We need the spacers that carry an instrument plate off the end wall of a robot's case. Four stand on a rectangle 140 wide and 110 high. The wall is 4 mm thick and the plate 8 mm, both with 5.5 mm holes, and the two faces must be 50 mm apart. A recorder 120 wide and 40 deep hangs in the gap, centred between the spacers. The wall's recess ends 67 mm above and below the centre. The plate carries 9 kg, with its centre of mass up to 150 mm from the wall. It works outdoors in rain. Make 48 a year.

The length is given and must match across a set of four, or the plate is strained. The load is light: 88 N x 150 mm over the 110 mm height pulls each upper pillar with about 60 N.

I take 14 mm round 6061 bar, sawn, faced and tapped M5 at both ends. A plain round needs no milling. At 14 mm it leaves 3 mm to the recorder and 5 to the recess, and keeps 4.5 mm of wall round the thread.

The threads are 12.5 mm deep. An M5 x 12 through the wall and an M5 x 16 through the plate each engage 8 mm, and the two holes end well apart. The edges are broken by 0.3 so that the faces seat flat. Anodising keeps the rain off.

The part in build123d (millimetres):

```python
"""Payload pillar."""

import math
from functools import cache
from build123d import *

PITCH = {2.5: 0.45, 3: 0.5, 4: 0.7, 5: 0.8, 6: 1, 8: 1.25, 12: 1.5, 16: 1.5, 22: 1}
LEAD_IN = 0.5
DRILL_POINT = 140
PAYLOAD_PILLAR_R = 7
PAYLOAD_PILLAR_L = 50
WAYS = {"+X": (1, 0, 0), "-X": (-1, 0, 0), "+Y": (0, 1, 0), "-Y": (0, -1, 0), "+Z": (0, 0, 1), "-Z": (0, 0, -1)}
CUT = Mode.SUBTRACT


def frame(origin, z="+Z", x="+X"):
    return Location(Plane(origin, x_dir=WAYS[x], z_dir=WAYS[z]))


def spots(way, level, points=((0, 0),)):
    """Places on the face that looks toward way; points are (y, z), (x, z) or (x, y)."""
    lay = {"X": lambda u, v: (level, u, v), "Y": lambda u, v: (u, level, v), "Z": lambda u, v: (u, v, level)}[way[1]]
    return [frame(lay(u, v), way, "+Y" if way[1] == "X" else "+X") for u, v in points]


def outline(corners):
    """A sketch through corners (u, v); a third number rounds the corner or, if negative, chamfers it."""
    points, breaks = [Vector(*c[:2]) for c in corners], []
    for k, corner in enumerate(corners):
        p, size = points[k], corner[2] if len(corner) > 2 else 0
        a, b = (points[k - 1] - p).normalized(), (points[(k + 1) % len(points)] - p).normalized()
        half = math.radians(a.get_angle(b)) / 2
        reach = size / math.tan(half) if size > 0 else -size
        crown = p + (a + b).normalized() * (size / math.sin(half) - size) if size > 0 else None
        breaks.append((p + a * reach, crown, p + b * reach))
    edges = []
    for (start, crown, end), (following, _, _) in zip(breaks, breaks[1:] + breaks[:1]):
        if crown is not None:
            edges.append(Edge.make_three_point_arc(start, crown, end))
        elif (end - start).length > 1e-6:
            edges.append(Edge.make_line(start, end))
        if (following - end).length > 1e-6:
            edges.append(Edge.make_line(end, following))
    return Face(Wire(edges))


def turned(profile, mode=Mode.ADD):
    revolve(Plane.XZ * outline(profile), Axis.Z, mode=mode)


def sunk(places, wall):
    """Cuts a round hole whose wall runs through (radius, depth) at each place."""
    ends = [(0, 0), *wall] + ([(0, wall[-1][1])] if wall[-1][0] else [])
    tool = Solid.revolve(Plane.XZ * outline([(r, -depth) for r, depth in ends]), 360, Axis.Z)
    add([tool.moved(place) for place in places], mode=CUT)


def tapped(places, d, depth):
    """A blind thread; the core drill goes three pitches further."""
    core, end = (d - PITCH[d]) / 2, depth + 3 * PITCH[d]
    sunk(places, [(d / 2, 0), (d / 2, depth), (core, depth), (core, end), (0, end + core / math.tan(math.radians(DRILL_POINT / 2)))])


def sleeve(inner, outer, start, end, edge=LEAD_IN):
    """The profile of a ring or, with no bore, a rod, with its edges broken."""
    bore = -edge if inner else 0
    return [(inner, start, bore), (outer, start, -edge), (outer, end, -edge), (inner, end, bore)]


def pillar(r, length, thread):
    with BuildPart() as part:
        turned(sleeve(0, r, 0, length, 0.3))
        tapped(spots("+Z", length) + spots("-Z", 0), thread, 2.5 * thread)
    return part.part


@cache
def make_payload_pillar():
    return pillar(PAYLOAD_PILLAR_R, PAYLOAD_PILLAR_L, 5)


result = make_payload_pillar()
```
